Datum: steering axis, x along the shaft toward the gears.
- Carries the drive wheel of a guided vehicle and takes its torque from a crown gear.
- Wheel: mounting face at x = −16, 90 hole, 15 mm disc, six M12 x 30 bolts with 2.5 washers on a 116 circle.
- Housing: a nose of 91 ends at x = −4, a 107 face lies at x = 6.5.
- Seal ring, 48 bore, 10 wide, between wheel and bearings.
- Bearing cones: 40 bore, x = 5 to 23; 35 bore, x = 32 to 49.
- Crown gear: 35 pilot bore from x = 49.5, then a 32-tooth spline, module 1. Its washer seats at x = 85, under an M25 x 1.5 nut. Room ends near x = 103.
- Load: 9.8 kN at x = −5; 5.8 kN sideways at the tyre, radius 115; 665 Nm in a stop.
- Dust and mop water outside. 2,000 a year.

A 140 mm flange on a 40 mm shaft would waste most of a bar, so it is forged in one piece from 42CrMo4, quenched and tempered, then turned, hobbed and ground.

A sideways skid bends the shaft at the 40 mm seat: 5.8 kN x 115 mm plus the wheel's own moment, about 800 Nm, or 128 MPa. A crack could start from a sharp corner at either end of this seat, so both have radii: 1 mm at x = 5, which the cone's own 1.5 mm corner clears, and 0.5 mm at x = 22.25, where the shaft steps down to 35. The thinnest place in the torque path is the 29 mm relief before the spline, with 139 MPa of shear in a stop.

Diameters fall step by step toward the gear: 48, 40, 35, then a 34 spline. Each part slides over the smaller ones.

The flange is 21 thick. The bolts reach 12.5 into it, and the holes are blind, 15.2 deep. A recess in its back, about 95 across, overlaps the housing's nose with 1.5 to 2.5 of air, so dirt and water must turn a corner to reach the seal. The shaft is zinc plated, with its ground seats masked: 0.008 mm of zinc a side would double the cones' interference of 0.015 mm.

The part in CadQuery (millimetres):

```python
"""Wheel shaft. The flange takes a 230 x 75 wheel: spigot 90, six M12 on 116. The brief's x runs along z here, from the same zero."""

from math import acos, cos, pi, radians, sin, tan
import cadquery as cq

lead_in = 0.5
tight = 0.015
track_tight = 0.06
bearing_30208 = (40, 80, 19.75, 18, 16, 49, 69)
bearing_30207 = (35, 72, 18.25, 17, 15, 44, 62)
cage_room = 3
hub_d, hub_face, hub_back, hub_chamfer = 140, -16, 5, 1.5
hub_spigot_d, hub_spigot_h, hub_hollow_d = 90, 10, 70
hub_recess_d = 95
hub_recess_x = -5.5
track_bore = 48
bolt_circle = 116
bolt_count = 6
bolt_thread = 12
bolt_depth = 15.2
outer_cone_x = hub_back  # the cone's back face
outer_cup_x = outer_cone_x + bearing_30208[2]
inner_cup_x = outer_cup_x + 2 * cage_room
inner_cone_x = inner_cup_x + bearing_30207[2]
wheel_spacer_x = outer_cone_x + bearing_30208[3]
crown_spline, crown_spline_from, crown_spline_to, wheel_runout_d, crown_pilot_end = (1, 32, 0), 65, 82, 29, 55.5
wheel_thread = 25
wheel_relief_d = 22.7
wheel_shaft_end = 101
crown_seat = 85
seat_fillet, step_fillet = 1, 0.5  # at the ends of the 40 mm seat: the first clears the cone's 1.5 corner, the second ends 0.25 short of the spacer


def polar(radius, angle):
    return radius * cos(angle), radius * sin(angle)


def tip_radius(module, teeth, shift=0.0):
    return module * (teeth / 2 + 1 + shift)


def splined(start, end, module, teeth, shift=0.0):
    """The gaps of a hobbed spline, 20 degrees, between two heights; a tooth stands on +x."""
    pitch_r, pressure = module * teeth / 2, radians(20)
    base_r, tip_r = pitch_r * cos(pressure), tip_radius(module, teeth, shift) + 0.1
    root_r, thick = pitch_r - module * (1.25 - shift), module * (pi / 2 + 2 * shift * tan(pressure))
    low = max(base_r, root_r + 0.25 * module)

    def half_gap(r):
        roll = acos(base_r / r)
        return pi / teeth - (thick / 2 / pitch_r + tan(pressure) - pressure - tan(roll) + roll)

    root = [(root_r, 0.45 * half_gap(low)), (root_r + 0.3 * (low - root_r), 0.85 * half_gap(low))]
    flank = [(r, half_gap(r)) for r in (low + (tip_r - low) * share for share in (0, 0.2, 0.55, 1))]
    gaps = cq.Workplane("XY", origin=(0, 0, start))
    for middle in (2 * pi * (k + 0.5) / teeth for k in range(teeth)):
        left, right = ([polar(r, middle + side * turn) for r, turn in root + flank] for side in (1, -1))
        gaps = (
            gaps.moveTo(*left[2])
            .spline(left[3:], includeCurrent=True)
            .threePointArc(polar(tip_r, middle), right[-1])
            .spline(right[-2:1:-1], includeCurrent=True)
            .spline(right[1::-1] + left[:3], includeCurrent=True)
            .close()
        )
    return gaps.extrude(end - start)


def wheel_shaft_outline():
    """The wheel's side and the gearbox's side, each from the axis outward."""
    hub, spigot, nose, recess = hub_d / 2, hub_spigot_d / 2, hub_face - hub_spigot_h, hub_recess_d / 2
    boss, outer, inner, pilot, thread = (track_bore + track_tight) / 2, (bearing_30208[0] + tight) / 2, (bearing_30207[0] + tight) / 2, bearing_30207[0] / 2 - 0.015, wheel_thread / 2
    step, relief_end, spline = wheel_spacer_x - 0.75, crown_seat + 1, tip_radius(*crown_spline)
    wheel_side = [(0, hub_face - 2), (hub_hollow_d / 2 - 8, hub_face - 2), (hub_hollow_d / 2, nose), (spigot - 1, nose), (spigot, nose + 1), (spigot, hub_face), (hub - hub_chamfer, hub_face), (hub, hub_face + hub_chamfer)]
    gear_side = [(0, wheel_shaft_end), (thread - 1, wheel_shaft_end), (thread, wheel_shaft_end - 1), (thread, relief_end), (wheel_relief_d / 2, relief_end), (wheel_relief_d / 2, crown_spline_to),
                 (spline - 1, crown_spline_to), (spline, crown_spline_to - 1), (spline, crown_spline_from), (wheel_runout_d / 2, crown_spline_from), (wheel_runout_d / 2, crown_pilot_end), (pilot - lead_in, crown_pilot_end), (pilot, crown_pilot_end - lead_in),
                 (pilot, inner_cone_x), (inner, inner_cone_x), (inner, step), (outer - lead_in, step), (outer, step - lead_in), (outer, outer_cone_x), (boss - lead_in, outer_cone_x), (boss, outer_cone_x - lead_in),
                 (boss, hub_recess_x), (recess - 0.5, hub_recess_x), (recess + 0.5, hub_back), (hub - lead_in, hub_back), (hub, hub_back - lead_in)]
    return wheel_side, gear_side


def round_corner(body, r, z, radius):
    """Fillets the turned corner at (r, z)."""
    return body.edges("%CIRCLE").filter(lambda e: abs(e.radius() - r) < 1e-3 and abs(e.Center().z - z) < 1e-3).fillet(radius)


wheel_side, gear_side = wheel_shaft_outline()
shaft = cq.Workplane("XZ").polyline(wheel_side + gear_side[::-1]).close().revolve(360, (0, 0), (0, 1))
for r, z, radius in [(wheel_runout_d / 2, crown_pilot_end, 1.5), ((bearing_30208[0] + tight) / 2, outer_cone_x, seat_fillet),
                     ((bearing_30207[0] + tight) / 2, wheel_spacer_x - 0.75, step_fillet)]:
    shaft = round_corner(shaft, r, z, radius)

shaft = shaft.cut(splined(crown_spline_from, crown_spline_to, *crown_spline))

wheel_bolts = (
    cq.Workplane("XY", origin=(0, 0, hub_face))
    .polarArray(bolt_circle / 2, 0, 360, bolt_count)
    .circle(bolt_thread / 2)
    .extrude(bolt_depth)
)
result = shaft.cut(wheel_bolts)
```
